Shut, this drawer front should pass for one of the scalloped aprons of a period side table. Datum: the drawer's upper edge.

- The posts stand 310 mm apart. A rail lies 1 mm above the datum. The drawer can shift 0.7 mm to either side.
- The aprons' lower edges lie 70.5 mm down in the middle, 49.5 at two arches and 61.5 at the posts. Their faces are 2 mm behind the posts.
- A rail behind the front stops it, 18 mm behind the aprons' face and 43 to 53 mm down.
- The drawer's sides are 10 mm thick and 305 mm over their outer faces. Each ends in two round-backed dovetail tails, 9.8 mm long, 9.7 wide and 8.9 thick at the tip, centred 10 and 25 mm down.
- The 4 mm bottom has its upper face 35 mm down, is 293 mm wide and enters the front by 4 mm.
- The pull has two posts 53 mm apart, with 5.8 mm shanks reaching 8.2 mm into the wood, and M3 screws from inside. Its plate extends 23.5 mm above the posts and 26.5 below. One finger pulls with 65 N.
- 200 a year, dark red-brown and polished.

To match the aprons the front takes their scallops. It is mahogany, for its colour and polish, with the grain running across the table. It is 18 mm thick, so it meets the rail behind it just as its face lines up with theirs. At the arches 3.5 mm of that rail stays visible from low down, which I accept to keep the outline.

It is 307.6 mm wide. That leaves 1.2 mm at each end, more than the drawer's 0.7 mm of shift, so it doesn't rub on the posts.

The sockets are cut 10 mm deep with a dovetail cutter, open to the ends, and leave 8 mm of wood in front. The tails lock in the direction of the pull. A groove 4.5 mm wide and deep gives the bottom some play.

The pull's holes lie 28.5 mm down, which keeps the plate 5 mm below the upper edge. They are 6 mm across for 10 mm, then 3.4 mm, so 8 mm of wood is left for the screws to clamp. Everything is routed from a planed board.

The part in FreeCAD (millimetres):

```python
"""Drawer front. The show face lies on z = 0, the top edge on y = 0."""

import FreeCAD as App
import Part
from FreeCAD import Vector
from math import radians, tan

FRAME_W = 368
POST = 29
BOARD = 18
PLAY = 0.5
FRONT_GAP = 1.2
SPAN_W = FRAME_W - 2 * POST
SCALLOP_MID = [(0, 70.5), (15.5, 68), (31, 62), (43, 59.5)]  # from the middle, and down from the drawer's top edge
SCALLOP_ARCH = (70, 49.5)
SCALLOP_END = [(97, 59.5), (108, 62), (120, 64.5), (133, 66.5), (146, 65), (154, 61.5)]
EDGE_R = 1
SOCKET_DEPTH, SOCKET_R, MOUTH, FLARE = 10, 4.75, 1.5, tan(radians(8))  # round-backed lap dovetails
TAIL_T = 9
DRAWER_TAIL = 10
TAIL_DROPS = (10, 25)
INSIDE_W = 285
INSIDE_H = 35
FRONT_W = SPAN_W - 2 * FRONT_GAP
SIDE_T = 10
PLY = 4
REBATE = 4.5
BOX_W = INSIDE_W + 2 * SIDE_T
PLY_GROOVE = PLY + PLAY
PLY_GROOVE_Y = -INSIDE_H - PLY + PLY_GROOVE / 2
PULL_PITCH, PULL_DROP = 53, 28.5
SHANK_HOLE = 6
SHANK_L = 10
PULL_SCREW_HOLE = 3.4


def dovetail_section(width, depth, inset=0):
    """Across a socket at that depth, less an inset all round."""
    inset += (SOCKET_DEPTH - depth) * FLARE
    x, y = TAIL_T - SOCKET_R, width / 2 - SOCKET_R
    r = SOCKET_R - inset
    up = Vector(0, 0, 1)
    return Part.Wire([
        Part.makeCircle(r, Vector(x, y, 0), up, 0, 90),
        Part.makeLine(Vector(x, y + r, 0), Vector(-x, y + r, 0)),
        Part.makeCircle(r, Vector(-x, y, 0), up, 90, 180),
        Part.makeLine(Vector(-x - r, y, 0), Vector(-x - r, -y, 0)),
        Part.makeCircle(r, Vector(-x, -y, 0), up, 180, 270),
        Part.makeLine(Vector(-x, -y - r, 0), Vector(x, -y - r, 0)),
        Part.makeCircle(r, Vector(x, -y, 0), up, 270, 360),
        Part.makeLine(Vector(x + r, -y, 0), Vector(x + r, y, 0)),
    ])


def socket(width):
    """Below the face z = 0, open at the end. Its chamfered mouth clears the tail's root."""
    sections = [
        dovetail_section(width, MOUTH, -MOUTH),
        dovetail_section(width, MOUTH).translated(Vector(0, 0, -MOUTH)),
        dovetail_section(width, SOCKET_DEPTH).translated(Vector(0, 0, -SOCKET_DEPTH)),
    ]
    return Part.makeLoft(sections, True, True)


def spline(points):
    curve = Part.BSplineCurve()
    curve.interpolate(points)
    return curve.toShape()


def scalloped(length):
    """The outline of the drawer front, its top edge on y = 0."""
    stretch = length / 2 / SCALLOP_END[-1][0]
    mid, (arch,), end = (
        [Vector(x * stretch, -y, 0) for x, y in run] for run in (SCALLOP_MID, [SCALLOP_ARCH], SCALLOP_END)
    )
    left_mid = [Vector(-p.x, p.y, 0) for p in mid[:0:-1]]
    left_end = [Vector(-p.x, p.y, 0) for p in end[::-1]]
    top_right, top_left = Vector(length / 2, 0, 0), Vector(-length / 2, 0, 0)
    return Part.Wire([
        spline(left_mid + mid),
        Part.Arc(mid[-1], arch, end[0]).toShape(),
        spline(end),
        Part.makeLine(end[-1], top_right),
        Part.makeLine(top_right, top_left),
        Part.makeLine(top_left, left_end[0]),
        spline(left_end),
        Part.Arc(left_end[-1], Vector(-arch.x, arch.y, 0), left_mid[0]).toShape(),
    ])


def slot(length, width):
    """A round-ended outline about the origin, its length overall."""
    x, r = (length - width) / 2, width / 2
    return Part.Wire([
        Part.makeLine(Vector(-x, -r, 0), Vector(x, -r, 0)),
        Part.Arc(Vector(x, -r, 0), Vector(x + r, 0, 0), Vector(x, r, 0)).toShape(),
        Part.makeLine(Vector(x, r, 0), Vector(-x, r, 0)),
        Part.Arc(Vector(-x, r, 0), Vector(-x - r, 0, 0), Vector(-x, -r, 0)).toShape(),
    ])


def side_sockets(z):
    """Where the drawer sides' tails enter the face at z."""
    return [Vector(way * BOX_W / 2, -drop, z) for way in (1, -1) for drop in TAIL_DROPS]


front = Part.Face(scalloped(FRONT_W)).extrude(Vector(0, 0, BOARD))
show_face = min(front.Faces, key=lambda face: face.CenterOfMass.z)
front = front.makeFillet(EDGE_R, show_face.Edges)

tail_socket = socket(DRAWER_TAIL)
for place in side_sockets(BOARD):
    front = front.cut(tail_socket.translated(place))

groove = Part.Face(slot(INSIDE_W + 2 * REBATE + PLY_GROOVE, PLY_GROOVE)).extrude(Vector(0, 0, -REBATE))
front = front.cut(groove.translated(Vector(0, PLY_GROOVE_Y, BOARD)))

for x in (-PULL_PITCH / 2, PULL_PITCH / 2):
    place = Vector(x, -PULL_DROP, 0)
    front = front.cut(Part.makeCylinder(SHANK_HOLE / 2, SHANK_L, place))
    front = front.cut(Part.makeCylinder(PULL_SCREW_HOLE / 2, BOARD, place))

result = front
Part.show(result)
```
